- The fixed bottom member of a care bed's folding side rail; everything else stands on its top face, which is the datum.
- Eleven pivot brackets, each 24 mm long and 27 mm wide, sit on it at 135 mm pitch.
- Two 100 mm long mounts, also on top, hang it from the bed. They are centred between the second and third brackets and between the ninth and tenth, 945 mm apart.
- Loads at the handrail, 507 mm above the datum: 500 N outwards, 500 N along the rail toward the bed's foot, or 750 N down.
- With the bed at its lowest and loaded, the top face is 153 mm above the floor. Toes need 120 mm below the tube.
- Wiped down often; ends must not be sharp or open.
- 600 a year.

Toe room allows at most 33 mm of height, and the pivot brackets want about 27 mm of width. A 30 x 30 x 2 tube meets both and leaves 123 mm to the floor.

The outward push twists it: 500 N x 522 mm to the tube's middle is 261 Nm, about half to each mount, or 42 MPa of shear. The downward load, taken at mid-span, gives 750 x 945 / 4 = 177 Nm, about 98 MPa. Even if the tube takes the whole moment of the push along the rail beside one mount, 500 N x 522 mm is 261 Nm, about 144 MPa of bending. S235 is enough for all three.

It is sawn to 1,410 mm, 30 mm past the outer brackets' centres, so the mounts sit symmetrically. There are no holes, since brackets and mounts are welded to the top. The square ends are left open for standard push-in plugs, which go in after powder-coating.

The part in FreeCAD (millimetres):

```python
"""Rail tube. x runs toward the bed's head, with 0 level with the middle of the bed's base; y and z start at the tube's middle, so the top face, the datum, is at z = 15."""

import FreeCAD as App
import Part
from FreeCAD import Vector

RAIL_TUBE = (30, 30, 2)
UPRIGHT_PITCH = 135
UPRIGHTS = [-390 + UPRIGHT_PITCH * k for k in range(11)]  # middles of the pivot brackets
RAIL_ENDS = (UPRIGHTS[0] - 30, UPRIGHTS[-1] + 30)


def rounded_bar(wide, high, radius, start, end):
    """Bar along x with its long edges rounded."""
    bar = Part.makeBox(end - start, wide, high, Vector(start, -wide / 2, -high / 2))
    long_edges = [e for e in bar.Edges if abs(e.tangentAt(e.FirstParameter).x) > 0.9]
    return bar.makeFillet(radius, long_edges)


def tube(section, start, end):
    """Rectangular tube."""
    wide, high, wall = section
    stock = rounded_bar(wide, high, 2 * wall, start, end)
    bore = rounded_bar(wide - 2 * wall, high - 2 * wall, wall, start, end)
    return stock.cut(bore)


result = tube(RAIL_TUBE, *RAIL_ENDS)
Part.show(result)
```
